Under the console of a glass-cutting machine a keyboard tray slides out to the front. Behind and below it we need a closure, so that nobody can reach from the tray into the electrical cabinet. Take the tray's underside as z = 0, the frame's front face as y = 0, and mid-width as x = 0.

Two steel side walls have their inner faces at x = ±287; the part joins both. The opening's front frame stands at y = -3. The shut tray ends at y = 125. A vertical apron stands at y = 137.5, and the roof's underside is at z = 80.5. Below, keep above z = -17. Keyboard and mouse leads leave through the side walls. The tray hangs on its own slides, so the part carries at most a dropped keyboard, about 10 N. Forty a year.

Only two sides of the space are still open, the floor and the back, so one sheet with one bend closes both. I cut it from 1.5 mm DC01 by laser and fold it; the steel welds to the side walls and is powder-coated with them.

The blank is 574 wide and fills the gap between the walls. The floor runs from y = -3 to 134, with its top 5.5 mm under the tray. The back wall rises 87.5 mm to meet the roof. Its inner face is 7.5 mm behind the shut tray, and its outer face 3.5 mm short of the apron, which leaves room for welding error. The bend stiffens the long rear edge. There are no holes, because the leads go out sideways and any opening here would let a finger or a splinter into the cabinet.

The model, in FreeCAD:

```python
"""Keyboard pocket. Floor and back wall between the side walls (cheeks). Here z = 0 is the floor's underside, 7 mm below the tray's underside; x and y are as in the brief."""

import math

import FreeCAD as App
import Part
from FreeCAD import Vector

DECK = 815
SHEET = 1.5
END_BEAM = 50
POD_PLATE = 3
TRAY_HALF = 275
SLIDE = (200, 26, 12)
CHEEK_X = TRAY_HALF + SLIDE[2]
APRON_Z = DECK - END_BEAM
POCKET_BACK = 134
POCKET_Z = (676, APRON_Z - SHEET)


def strip(front, back, height, t, x):
    """The section of a folded sheet: floor and back wall, inside radius t."""
    y, z = back - 2 * t, 2 * t  # centre of the bend
    c = math.sqrt(0.5)

    def bend(r):
        return Vector(x, y + r * c, z - r * c)

    p = [
        Vector(x, front, 0),
        Vector(x, y, 0),
        Vector(x, back, z),
        Vector(x, back, height),
        Vector(x, back - t, height),
        Vector(x, back - t, z),
        Vector(x, y, t),
        Vector(x, front, t),
    ]
    edges = [
        Part.LineSegment(p[0], p[1]),
        Part.Arc(p[1], bend(2 * t), p[2]),
        Part.LineSegment(p[2], p[3]),
        Part.LineSegment(p[3], p[4]),
        Part.LineSegment(p[4], p[5]),
        Part.Arc(p[5], bend(t), p[6]),
        Part.LineSegment(p[6], p[7]),
        Part.LineSegment(p[7], p[0]),
    ]
    return Part.Face(Part.Wire([e.toShape() for e in edges]))


section = strip(-POD_PLATE, POCKET_BACK, POCKET_Z[1] - POCKET_Z[0], SHEET, -CHEEK_X)
pocket = section.extrude(Vector(2 * CHEEK_X, 0, 0))

result = pocket
Part.show(result)
```
